This cover closes a linear module's long side against cardboard dust and braces its drive block. One each side: 3,000 a year. Positions (x, z) are mm from centreline and mounting plate; y starts at the drive block's face.

- Drive block: an M3 screw at (21, 22) reaches y 10 and carries 220 N either way.
- End block: face at y 156.3.
- Both blocks are flush outside at (25.5, 42). Their tenons, up to (18.8, 39.5), have M3 threads on top at x 16, y 4.5 and 151.5.
- Rail: to x 12; it alone touches the plate.
- Carriage: guide blocks to x 20, z 3.4 to 14; nut housing to (18, 38.8); neck to x 8; wings above z 43.
- Dust strip: at z 42 on magnets 3 wide, 1 thick, from x 9.
- Sensors: slide at z 32.5 on M3 square nuts, 5.5 x 2.4; screws reach 4.5 deep.

One constant section suits the whole length, and 3,000 x 0.156 = 468 m of it a year justifies an extrusion die. The 6063-T6 profile is sawn, milled to length, countersunk, tapped and anodised. Both ends are alike, so the same piece, turned round, fits either side.

- **Length, 156 mm:** it seats on the drive block and stays 0.3 mm off the end block.
- **Screw port:** slit open, so the die needs no hollow. Using 10 mm of M3 thread, over three diameters, allows for the slit.
- **Floor, 1.3 mm:** it passes between plate and guide blocks, with 1.5 mm free below and 0.6 mm above.
- **T-slot:** 6.2 mm of room keeps a 5.5 mm square nut from turning. Its 5.1 mm depth clears the screws by 0.6 mm.
- **Roof, 2.5 mm:** it stays 1 mm below the carriage's wings, and countersinks keep the screw heads flush. A rebate sinks the magnet flush too.

The part in build123d (millimetres):

```python
"""Side cover. Alike at both ends, so that one piece serves both sides.

Here y starts at the middle of its length, not at the drive block's face; the ends lie at y -78 and 78.
"""

from typing import NamedTuple
from build123d import *

STROKE = 50
RAIL_W = 24
RAIL_L = STROKE + 106
BODY_W = 51
BODY_BOTTOM = 1.5
BODY_TOP = 42
BOTTOM_R = 3.5
TENON_TOP = 39.5
SIDE_WALL, SIDE_FLOOR, SIDE_TOP_R = 1.8, 1.3, 1.5
TIE_X, TIE_H, TIE_BOSS, TIE_SLIT, TIE_THREAD = 21, 22, 5.5, 1.2, 11.5  # open screw port for M3
SLOT_H, SLOT_MOUTH, SLOT_ROOM, SLOT_LIP, SLOT_DEPTH, SLOT_WALL = 32.5, 3.4, 6.2, 1.5, 5.1, 1.3  # T-slot for M3 square nuts, 5.5 across
FLUTE_HS, FLUTE_W, FLUTE_DEPTH = (13.5, 25.5), 2, 0.4
OPENING, SIDE_SCREW_X, SIDE_SCREW_Y, MAGNET_W, MAGNET_T = 18, 16, 4.5, 3, 1
PITCH = {2.5: 0.45, 3: 0.5, 4: 0.7, 5: 0.8}
CLEAR = {2.5: 2.9, 3: 3.4, 4: 4.5}
SINK_RATIO = 2.24
FORE = (0, -1, 0)
AFT = (0, 1, 0)


class Holes(NamedTuple):
    """Like holes in one face: thread or bore, its depth, the way the face looks, and their mouths."""

    d: float
    depth: float
    face: tuple
    spots: list


def both(v):
    return (-v, v)


def rounded(corners):
    """The face inside corners (u, v, radius)."""
    with BuildSketch() as face:
        Polygon(*[c[:2] for c in corners], align=None)
        for u, v, r in corners:
            if r:
                fillet(face.vertices().sort_by_distance((u, v))[0], r)
    return face.sketch


def side_section():
    """The right-hand side cover's extrusion, from the rail's edge up the outside and down the inside."""
    out, wall, lip, floor = BODY_W / 2, BODY_W / 2 - SIDE_WALL, BODY_W / 2 - SLOT_LIP, BODY_W / 2 - SLOT_DEPTH
    toe, edge, back, r = RAIL_W / 2 + 0.3, OPENING / 2, floor - SLOT_WALL, 0.3
    corners = [(toe, BODY_BOTTOM, r), (out, BODY_BOTTOM, BOTTOM_R)]
    for h in FLUTE_HS:
        corners += [(out, h - FLUTE_W / 2, 0), (out - FLUTE_DEPTH, h - FLUTE_W / 2, 0), (out - FLUTE_DEPTH, h + FLUTE_W / 2, 0), (out, h + FLUTE_W / 2, 0)]
    slot = [(out, SLOT_MOUTH / 2), (lip, SLOT_MOUTH / 2), (lip, SLOT_ROOM / 2), (floor, SLOT_ROOM / 2)]
    corners += [(x, SLOT_H - h, r) for x, h in slot] + [(x, SLOT_H + h, r) for x, h in slot[::-1]]
    corners += [(out, BODY_TOP, SIDE_TOP_R), (edge + MAGNET_W, BODY_TOP, r), (edge + MAGNET_W, BODY_TOP - MAGNET_T, 0), (edge, BODY_TOP - MAGNET_T, r), (edge, TENON_TOP, r)]
    low, high = (SLOT_H + h for h in both(SLOT_ROOM / 2 + SLOT_WALL))
    corners += [(wall, TENON_TOP, 1), (wall, high, 1), (back, high, 1), (back, low, 1), (wall, low, 1)]
    low, high = (TIE_H + h for h in both(TIE_BOSS / 2))
    corners += [(wall, high, 1), (back, high, 1), (back, low, 1), (wall, low, 1)]
    with BuildSketch() as section:
        add(rounded(corners + [(wall, BODY_BOTTOM + SIDE_FLOOR, BOTTOM_R - SIDE_WALL), (toe, BODY_BOTTOM + SIDE_FLOOR, r)]))
        with Locations((TIE_X, TIE_H)):
            Circle((3 - PITCH[3]) / 2, mode=Mode.SUBTRACT)
            Rectangle(TIE_BOSS, TIE_SLIT, align=(Align.MAX, Align.CENTER), mode=Mode.SUBTRACT)
    return section.sketch


SIDE_SPOTS = [(SIDE_SCREW_X, y, BODY_TOP) for y in both(RAIL_L / 2 - SIDE_SCREW_Y)]
TIE_TAPS = [Holes(3, TIE_THREAD, face, [(TIE_X, face[1] * RAIL_L / 2, TIE_H)]) for face in (FORE, AFT)]

with BuildPart() as cover:
    with BuildSketch(Plane.XZ):
        add(side_section())
    extrude(amount=RAIL_L / 2, both=True)
    with Locations(*SIDE_SPOTS):
        CounterSinkHole(CLEAR[3] / 2, SINK_RATIO * 3 / 2, BODY_TOP - TENON_TOP, 90)
    with Locations(*[Plane(tap.spots[0], z_dir=tap.face) for tap in TIE_TAPS]):
        Hole(3 / 2, TIE_THREAD)

result = cover.part
```
